- Tells an inductive switch that an arm's joint has entered a barred sector of 42°. The switch must stay on over all of it.
- Datum: the joint's axis and the reducer flange's face.
- The part sits on the flange under two neighbouring M10 flange screws, on a 228 mm circle, 22.5° apart. They still have to clamp the reducer.
- The switch passes at radius 118. Its face is 43 mm from the flange and 22 mm wide, and it senses steel within 8 mm.
- Between the reducer's body at radius 105 and the edge of a deck opening at radius 124, both concentric, there is room for the part.
- The joint turns at 6°/s; nothing touches the part.
- Needed: 20 a year.

An inductive switch wants plain steel, and the clamping screws want a solid seat, so the cam is a block of S355, milled from flat bar in two set-ups and painted. Its underside and the seats under the screw heads stay bare, because paint there would creep and slacken the screws.

It is a 42° piece of a ring from radius 106 to 122. That leaves 1 mm to the reducer's body and 2 mm to the deck opening. At 40 mm high it passes the switch at 3 mm, well inside the 8 mm range.

The two M10 heads are 16 mm across, as wide as the cam itself. A round counterbore with room for them would break out through both edges and leave sharp points, so the recesses are slots that run straight across. They are 10 mm deep, which sets the heads flush with the face. The switch therefore sees steel at the same distance over the screws too, and doesn't drop out halfway through the sector. Under the heads 30 mm of solid steel passes the clamping force to the flange.

The model, in OpenSCAD:

```openscad
// Elbow cam.
// Its screws' heads lie flush in its face.

$fn = 96;
eps = 0.01;

// reducer's flange
pcd = 228;
n = 16;
clear = 11;  // for M10

// steel segment that passes 3 from its switch
width = 16;
angle = 42;
height = 40;
seat = 30;
spot = 18;
corner = 2;

function polar(r, a) = [r * cos(a), r * sin(a)];

function arc(r, from, to, steps = 84) =
    [for (k = [0 : steps]) polar(r, from + (to - from) * k / steps)];

// A piece of a ring, with radial ends and round corners.
module sector(r0, r1, angle, corner) {
    offset(r = corner)
        offset(delta = -corner)
            polygon(concat(
                arc(r1, -angle / 2, angle / 2),
                arc(r0, angle / 2, -angle / 2)
            ));
}

module at_screws() {
    for (a = [-180 / n, 180 / n])
        rotate([0, 0, a])
            translate([pcd / 2, 0, 0])
                children();
}

// Lies on a reducer's flange, under two of its screws.
module switch_cam() {
    difference() {
        linear_extrude(height = height)
            sector((pcd - width) / 2, (pcd + width) / 2, angle, corner);

        at_screws() {
            // For the screws' heads. The cam is no wider than they are,
            // so its recesses run straight across it.
            translate([0, 0, seat])
                linear_extrude(height = height - seat + eps)
                    square([width + 2, spot], center = true);

            translate([0, 0, -eps])
                cylinder(h = seat + 2 * eps, d = clear);
        }
    }
}

switch_cam();
```
